Under a tilting exercise seat, two supports hold the pivots of a joint that stops the seat from turning. Design the support. Positions are from the joint's centre: x along the pivot, y across it, z up to the seat.

- Pivot: 7.95 mm in diameter, on y = z = 0. It must be fixed endways at x = 36 mm by its groove, which is 7 mm in diameter and 5.4 mm wide.
- The joint's cross ends at x = 28 mm and needs 1 mm of side play.
- Seat plate: underside at z = 8 mm, with a flat-bottomed pocket that goes up to z = 10 mm. Two M6 countersunk screws at x = 36, y = ±16 mm reach down to z = −2 mm.
- A bearing surrounds the joint, with a bore radius of 55 mm. A fixed plate's top lies at z = −25 mm.
- Load: 444 N sideways from the pivot, on which the cross bears at x = 22.5 mm.
- Ten a year.

A plain block, 14 × 48 × 20 mm, meets this. It stands from x = 29 to 43 mm, so the cross keeps its 1 mm of play. Its outer corners lie within 49 mm of the centre, clear of the 55 mm bearing bore.

The 8 mm pivot bore runs through at mid-height, with 6 mm of metal above and below. From the top face an M5 thread leads down into it. A 6 mm set screw with its tip in the pivot's groove ends 0.5 mm below the face, so it stays clear of the seat plate; thread locker keeps it from backing out.

Two M6 threads go right through, 16 mm either side of the bore, and each screw gets 12 mm of thread. The vertical corners have a 3 mm radius, so the seat plate's pocket can be cut with an ordinary end mill. The pocket's walls then take the side load, not the screws. 6061-T6 is ample. The pivot's groove doesn't touch the bore, which leaves 14 − 5.4 = 8.6 mm to bear the load: 444 N on 8 × 8.6 mm is 6.5 MPa on average. The load acts 13.5 mm inward of the block's middle, which adds 444 × 13.5 × 7 / (8 × (14³ − 5.4³) / 12) = 24 MPa at the bore's inner edge. That makes 31 MPa, a ninth of the yield strength.

The part in build123d (millimetres):

```python
"""Bearing block. Its origin is the block's middle, which lies on the pivot's axis 36 mm from the joint's centre."""

from build123d import *

SIDES = (-1, 1)
RIGHT = (1, 0, 0)
ON_BASE = (Align.CENTER, Align.CENTER, Align.MIN)
PIN_D = 8
BLOCK_SIZE, BLOCK_R, BLOCK_SCREW_Y = (14, 48, 20), 3, 16


def facing(point, way, across=None):
    """A place whose z points the given way."""
    return Plane(origin=point, x_dir=across, z_dir=way).location


def through(points, d):
    with Locations(*points):
        Hole(d / 2)


def flat(width, depth, radius, z=0, centre=(0, 0)):
    with BuildSketch(Plane.XY.offset(z)) as outline:
        with Locations(centre):
            RectangleRounded(width, depth, radius)
    return outline.sketch


def peg(d, length, at, mode=Mode.ADD):
    with Locations(at):
        Cylinder(d / 2, length, align=ON_BASE, mode=mode)


thickness, length, height = BLOCK_SIZE
with BuildPart() as part:
    extrude(flat(thickness, length, BLOCK_R, -height / 2), height)
    peg(PIN_D, thickness, facing((-thickness / 2, 0, 0), RIGHT), Mode.SUBTRACT)
    peg(5, height / 2, (0, 0, 0), Mode.SUBTRACT)
    through([(0, s * BLOCK_SCREW_Y) for s in SIDES], 6)

result = part.part
```
